One person has to wheel a gas cylinder on its truck up to a trolley's tray. Design the loose ramp for it.

The truck is up to 350 wide and weighs 85 kg loaded. The person may walk on the ramp too, and should push with no more than 200 N. The tray's face is 194 above the floor. Two pins, Ø10 and 170 apart, stand 10 high on it, 15 from its edge.

The ramp travels upside down under the trolley, in guides whose walls are 376 apart. Ledges 22 wide carry it 54 below the base. Each ledge has a window next to its wall, 32 long and centred 125 behind the trolley's front edge; use the windows to lock the ramp. Stowed, it has to lie within 1,120 of that edge. It goes in from the front and is lifted by hand, wet or dry. Yearly number: 200.

Push and stowage pull against each other. A length of 1,030 gives 85 × 9.81 × 194 / 1,030 = 157 N plus rolling drag, and fits below with its two lips of 38.

It is 4 mm 5052 aluminium, laser-cut with both kerbs bent up, and weighs about 5 kg; steel would weigh nearly three times that. The kerbs keep the wheels on, 364 apart, and give the sheet its stiffness. With truck and an 80 kg person at mid-length the moment is 165 × 9.81 × 1.03 / 4 = 417 N·m. On a section modulus of about 3,700 mm³ that is some 110 MPa, well under the alloy's yield.

Bare sheet is too slippery to walk on when wet. To push 157 N up the slope, an 80 kg person needs a friction of (157 + 80 × 9.81 × 0.188) / (80 × 9.81 × 0.982) = 0.40 underfoot, which wet aluminium can't be trusted to give. So self-adhesive anti-slip tape, 330 wide and 1,000 long, is stuck on the face between the kerbs after bending; it is a piece of its own, so the program draws only the sheet under it. Its grit gives about 0.6 even when wet. The ramp must not be used without it.

The lips have 13 mm holes, loose enough to drop over the pins at a slope of 11°. Outside width is 372, for 2 mm of play at each guide. On each kerb an 8 mm tooth is sloped on the side that enters first and square on the other, so it rides in and then locks.

CAD program (build123d, mm):

```python
"""Ramp. z runs from its head to its toe, and its kerbs stand toward +y."""

import math
from types import SimpleNamespace as Sizes
from build123d import *

EDGE_BREAK = 0.25  # brushed on the cut edges that hands meet
RAMP_L = 1030
RAMP_W = 372
RAMP_H = 40
RAMP_T = 4
RAMP_BEND = 5
RAMP_TOE = (70, 14)
RAMP_LIP = (50, 38)
RAMP_PIN_X = 85
RAMP_PIN_Y = 15
RAMP_PIN_HOLE = 13
RAMP_AT, RAMP_PLAY, RAMP_TOOTH, RAMP_TOOTH_Y = (20, 176), 2, (30, 8), 110
CUT = Mode.SUBTRACT
ORIGIN = [(0, 0)]


def polar(r, angle):
    return (r * math.cos(math.radians(angle)), r * math.sin(math.radians(angle)))


def bevelled(corners):
    """Corners (u, v); a third number breaks that corner by so much."""
    points = []
    for k, corner in enumerate(corners):
        if len(corner) == 2:
            points.append(corner)
            continue
        for other in (corners[k - 1], corners[(k + 1) % len(corners)]):
            share = corner[2] / math.dist(corner[:2], other[:2])
            points.append((corner[0] + (other[0] - corner[0]) * share, corner[1] + (other[1] - corner[1]) * share))
    return points


def outline(corners, plane=Plane.XY, radius=0):
    with BuildSketch(plane) as sketch:
        with BuildLine():
            Polyline(*bevelled(corners), close=True)
        make_face()
        if radius:
            fillet(sketch.vertices(), radius)
    return sketch.sketch


def prism(corners, z0, z1, plane=Plane.XY, radius=0, mode=Mode.ADD):
    extrude(outline(corners, plane.offset(z0), radius), z1 - z0, dir=plane.z_dir, mode=mode)


def both(width, middle=0):
    return (middle - width / 2, middle + width / 2)


def rod(d, z0, z1, at=ORIGIN, plane=Plane.XY, mode=Mode.ADD, sides=0):
    """Round, or with sides: d across flats."""
    with BuildSketch(plane.offset(z0)) as sketch:
        with Locations(*at):
            RegularPolygon(d / 2, sides, major_radius=False) if sides else Circle(d / 2)
    extrude(sketch.sketch, z1 - z0, dir=plane.z_dir, mode=mode)


def hole(d, z0, z1, at=ORIGIN, plane=Plane.XY, sides=0):
    rod(d, z0, z1, at, plane, CUT, sides)


def walk(start, heading, steps, t):
    """Follows a bent strip's middle. A step is a length, or (degrees to the left, inside radius). Gives each step's two ends and headings."""
    at, legs = start, []
    for step in steps:
        if isinstance(step, tuple):
            angle, r = step[0], math.copysign(step[1] + t / 2, step[0])
            chord = polar(2 * r * math.sin(math.radians(angle / 2)), heading + angle / 2)
        else:
            angle, chord = 0, polar(step, heading)
        end = (at[0] + chord[0], at[1] + chord[1])
        legs.append((at, end, heading, heading + angle))
        at, heading = end, heading + angle
    return legs


def break_edges(sheet, t):
    """Breaks the cut edges along both faces of a sheet that thick."""
    sides = {}
    for face in sheet.faces():
        for edge in face.edges():
            sides.setdefault(edge, []).append(face.normal_at(edge @ 0.5))
    chamfer([edge for edge, normals in sides.items() if normals[0].dot(normals[-1]) < 0.5 and abs(edge.length - t) > 0.01], EDGE_BREAK)


def fold(strip, z0, z1, plane=Plane.XY, corner=0):
    """Extrudes the section of a bent strip. corner: the radius of the blank's four corners."""
    legs = walk(strip.start, strip.heading, strip.steps, strip.t)
    side = lambda at, heading, way: Vector(at) + Vector(polar(way * strip.t / 2, heading + 90))
    with BuildSketch(plane.offset(z0)) as sketch:
        with BuildLine():
            for way in (1, -1):
                for a, b, before, after in legs:
                    ends = side(a, before, way), side(b, after, way)
                    Line(*ends) if before == after else TangentArc(*ends, tangent=polar(1, before))
            Line(*(side(legs[0][0], legs[0][2], way) for way in (1, -1)))
            Line(*(side(legs[-1][1], legs[-1][3], way) for way in (1, -1)))
        make_face()
    solid = extrude(sketch.sketch, z1 - z0, dir=plane.z_dir)
    if corner:
        tips = [plane.from_local_coords((*at, z)) for at in (legs[0][0], legs[-1][1]) for z in (z0, z1)]
        fillet([solid.edges().sort_by_distance(tip)[0] for tip in tips], corner)


def channel(width, left, right, t, middle=0, r=None):
    """A U on its outer face, open toward +v: outside width and heights. A height of 0 leaves that leg off. r: the bends' inside radius, if not t."""
    r = r or t
    first = [left - t - r, (90, r)] if left else []
    last = [(90, r), right - t - r] if right else []
    floor = width - (t + r) * (bool(left) + bool(right))
    start = (middle - width / 2 + t / 2, left) if left else (middle - width / 2, t / 2)
    return Sizes(start=start, heading=-90 if left else 0, steps=[*first, floor, *last], t=t)


ALONG_X = Plane.YZ  # u = y, v = z, w = x
FROM_FRONT = Plane.XZ  # u = x, v = z, w = -y
RAMP = channel(RAMP_W, RAMP_H + RAMP_TOOTH[1], RAMP_H + RAMP_TOOTH[1], RAMP_T, r=RAMP_BEND)
TOOTH_Z = RAMP_AT[0] + RAMP_L - RAMP_TOOTH_Y
RAMP_KERB = [(RAMP_T + RAMP_BEND, 0), (RAMP_H, 0, 15), (RAMP_H, TOOTH_Z - RAMP_TOOTH[0]), (RAMP_H + RAMP_TOOTH[1], TOOTH_Z - RAMP_TOOTH[1]), (RAMP_H + RAMP_TOOTH[1], TOOTH_Z), (RAMP_H, TOOTH_Z),
             (RAMP_H, RAMP_L - RAMP_TOE[0]), (RAMP_TOE[1], RAMP_L), (RAMP_T + RAMP_BEND, RAMP_L)]
RAMP_HOLES = [(x, -RAMP_PIN_Y - RAMP_PLAY) for x in both(2 * RAMP_PIN_X)]


def ramp_lip(x):
    """Its corners, as (x, z)."""
    left, right = both(RAMP_LIP[0], x)
    return [(left, 0), (left, -RAMP_LIP[1], 10), (right, -RAMP_LIP[1], 10), (right, 0)]


with BuildPart() as ramp:
    fold(RAMP, 0, RAMP_L)  # anti-slip tape, 330 x 1000, is stuck on the face between the kerbs
    prism([(0, 0), *RAMP_KERB, (0, RAMP_L)], *both(RAMP_W), ALONG_X, mode=Mode.INTERSECT)
    for x, _ in RAMP_HOLES:
        prism(ramp_lip(x), -RAMP_T, 0, FROM_FRONT)
    break_edges(ramp, RAMP_T)
    hole(RAMP_PIN_HOLE, -RAMP_T, 0, RAMP_HOLES, FROM_FRONT)

result = ramp.part
```
